Needed: 50,000 a year of the gear that drives a micro servo's output wheel.

- It turns on a fixed 1.0 mm steel pin and rests on the end of another gear, 2.95 mm across its teeth. That face is the datum for heights.
- A boss of the cover closes the pin's space at 5.8 mm.
- All its mates are on one axis, 6.0 mm away. Driving pinion: 7 teeth, module 0.4, 25 degrees, shift +0.35, tip circle 3.8 mm, from -0.3 to 1.45. Driven wheel: 23 teeth, module 0.4, 22.5 degrees, shift -0.35, tip circle 9.76 mm, from 1.6 to 5.6.
- Another wheel passes below, its top at -0.3.
- Stalled torque 71 mN m; 410 rpm, both ways.
- Moulded bores come out up to 0.04 mm small.
- Greased, damp air, 0 to 50 °C.

This gear's pinion carries the hardest tooth load on the pin: 71 / 1.4 = 51 N at stall, before friction. Its teeth therefore run the full height of the driven wheel and a little past it, to 5.65 mm, which leaves 0.15 mm of end play under the cover's boss.

At 6.0 mm centres and module 0.4, the mates settle 23 teeth for the wheel and 7 for the pinion. The wheel is 1.4 mm thick, 0.2 mm under the driven one. The bore is 1.045 mm, enough to turn when it moulds small, and leaves over 0.5 mm of rim under the pinion's roots.

I mould it in PA6-GF30, since plain nylon would not carry the stall. A ring 0.5 mm deep is cored out of the wheel's upper face, so that the web is nearer the other walls in thickness and shrinks evenly. The gate sits in a pit 0.4 mm deep underneath, clear of the wheel below, opposite a tooth of both wheel and pinion, so that the weld line misses the roots.

CAD program (CadQuery, mm):

```python
"""Third gear, drawn at its working height in the servo: the brief's datum, on which its underside rests, is at Z = 17.5."""

from math import acos, cos, degrees, hypot, pi, radians, sin, tan
import cadquery as cq

GATE_PIT_D = 1.3
LEAD_IN = 0.15
BREAK = 0.1
FLOOR_TOP = 14.95
PAD_H = 0.15
STAGES = [(0.2, 9, 47), (0.25, 9, 39), (0.4, 7, 23), (0.4, 7, 23)]
FORMS = [(20, 0.5, 1.35, 0.75, 0.25), (20, 0.5, 1.4, 0.7, 0.2), (25, 0.35, 1.25, 0.8, 0.15), (22.5, 0.35, 1.25, 0.7, 0.15)]
BACKLASHES = [0.05, 0.04, 0.02, 0.02]  # more where plain nylon swells, and the output feels it least
FACES, WHEEL_GAPS = [0.7, 1.2, 1.4, 4.0], [0.2, 0.3, 0.2, 0.2]  # each wheel's width and the room over it
END_PLAY = 0.15
RUNNING_PLAY = 0.045
WHEEL_Z = [FLOOR_TOP + PAD_H + sum(FACES[:k]) + sum(WHEEL_GAPS[:k]) for k in range(4)]
WHEEL_TOP = [z + face for z, face in zip(WHEEL_Z, FACES)]
DISH_R, DISH_DEPTH = (2.2, 3.4), 0.5  # coring of the third wheel
CORING_R = (1.7, 2.9)
GEAR_GATE_R = 1.9
GATE_RELIEF = 0.4
GATE_ANGLES = [90, 360 / STAGES[2][1], 180 + 2 * 360 / STAGES[3][1], 180]  # on the undersides of the four gears
PIN_D = 1.0
PIN_SOCKET_Z = WHEEL_TOP[3] + WHEEL_GAPS[3]


def polar(r, angle):
    return (r * cos(radians(angle)), r * sin(radians(angle)))


def involute_gear(z, module, teeth, pressure_angle, shift, addendum, dedendum, backlash, first_tooth):
    """Outline of a spur gear with round roots, at height z; first_tooth is the angle of one tooth's middle."""
    alpha = radians(pressure_angle)
    pitch_r = module * teeth / 2
    base_r, tip_r, root_r = pitch_r * cos(alpha), pitch_r + addendum * module, pitch_r - dedendum * module
    thickness = module * (pi / 2 + 2 * shift * tan(alpha)) - backlash / 2
    base_half = thickness / (2 * pitch_r) + tan(alpha) - alpha
    # The root's circle touches both flanks; where that would be under the base circle, it undercuts them from there.
    root_round = 0.0
    for _ in range(20):
        roll = acos(min(base_r / (root_r + root_round), 1))
        root_round = base_r * (pi / teeth - base_half + tan(roll) - roll)
    foot_r = hypot(base_r, max(base_r * tan(roll) - root_round, 0))
    radii = [foot_r + (tip_r - foot_r) * f for f in (0, 0.1, 0.35, 0.65, 1)]
    rolls = [acos(min(base_r / r, 1)) for r in radii]
    halves = [degrees(base_half - tan(a) + a) for a in rolls]
    step = 360 / teeth
    gear = cq.Workplane("XY", origin=(0, 0, z)).moveTo(*polar(foot_r, first_tooth - halves[0]))
    for k in range(teeth):
        middle = first_tooth + k * step
        rising = [polar(r, middle - half) for r, half in zip(radii, halves)]
        falling = [polar(r, middle + half) for r, half in zip(radii, halves)][::-1]
        gear = (
            gear.spline(rising[1:], includeCurrent=True)
            .threePointArc(polar(tip_r, middle), falling[0])
            .spline(falling[1:], includeCurrent=True)
            .threePointArc(polar(root_r, middle + step / 2), polar(foot_r, middle + step - halves[0]))
        )
    return gear.close()


def pinion_outline(stage, toward, z):
    """A stage's pinion, with a tooth toward its wheel."""
    module, teeth, _ = STAGES[stage]
    angle, shift, addendum, mate_addendum, clearance = FORMS[stage]
    return involute_gear(z, module, teeth, angle, shift, addendum, mate_addendum + clearance, BACKLASHES[stage], toward)


def wheel_outline(stage, toward, z):
    """A stage's wheel, with a gap toward its pinion."""
    module, _, teeth = STAGES[stage]
    angle, shift, mate_addendum, addendum, clearance = FORMS[stage]
    return involute_gear(z, module, teeth, angle, -shift, addendum, mate_addendum + clearance, BACKLASHES[stage], toward + 180 / teeth)


def gate_place(stage):
    """Where a gear is gated: in the roof of its pit, or flush on the underside of the first wheel, which is too thin for a pit."""
    r = sum(CORING_R) / 2 if stage == 3 else GEAR_GATE_R
    return (*polar(r, GATE_ANGLES[stage]), WHEEL_Z[stage] + (GATE_RELIEF if stage else 0))


def gate_pit(stage):
    """The pit that keeps the gate's stub off the wheel below."""
    x, y, roof = gate_place(stage)
    return cq.Workplane(obj=cq.Solid.makeCone(
        GATE_PIT_D / 2 + LEAD_IN, GATE_PIT_D / 2 - BREAK, GATE_RELIEF, cq.Vector(x, y, roof - GATE_RELIEF)))


stage = 2
wheel_toward = 0
pinion_toward = 0
top = PIN_SOCKET_Z - END_PLAY
axle_d = PIN_D

bore_r = (axle_d + RUNNING_PLAY) / 2
wheel = wheel_outline(stage, wheel_toward, WHEEL_Z[stage]).extrude(FACES[stage])
pinion = pinion_outline(stage + 1, pinion_toward, WHEEL_TOP[stage]).extrude(top - WHEEL_TOP[stage])
bore = cq.Workplane("XY", origin=(0, 0, WHEEL_Z[stage])).circle(bore_r).extrude(top - WHEEL_Z[stage])

dish_slope = DISH_DEPTH / tan(radians(70))
dish = (
    cq.Workplane("XZ")
    .polyline([
        (DISH_R[0], WHEEL_TOP[stage]),
        (DISH_R[0] + dish_slope, WHEEL_TOP[stage] - DISH_DEPTH),
        (DISH_R[1] - dish_slope, WHEEL_TOP[stage] - DISH_DEPTH),
        (DISH_R[1], WHEEL_TOP[stage]),
    ])
    .close()
    .revolve(360, (0, 0), (0, 1))
)

result = (
    wheel.union(pinion)
    .cut(bore)
    .faces("<Z")
    .edges(cq.selectors.NearestToPointSelector((0, 0, WHEEL_Z[stage])))
    .chamfer(BREAK)
    .cut(gate_pit(stage))
    .cut(dish)
)
```
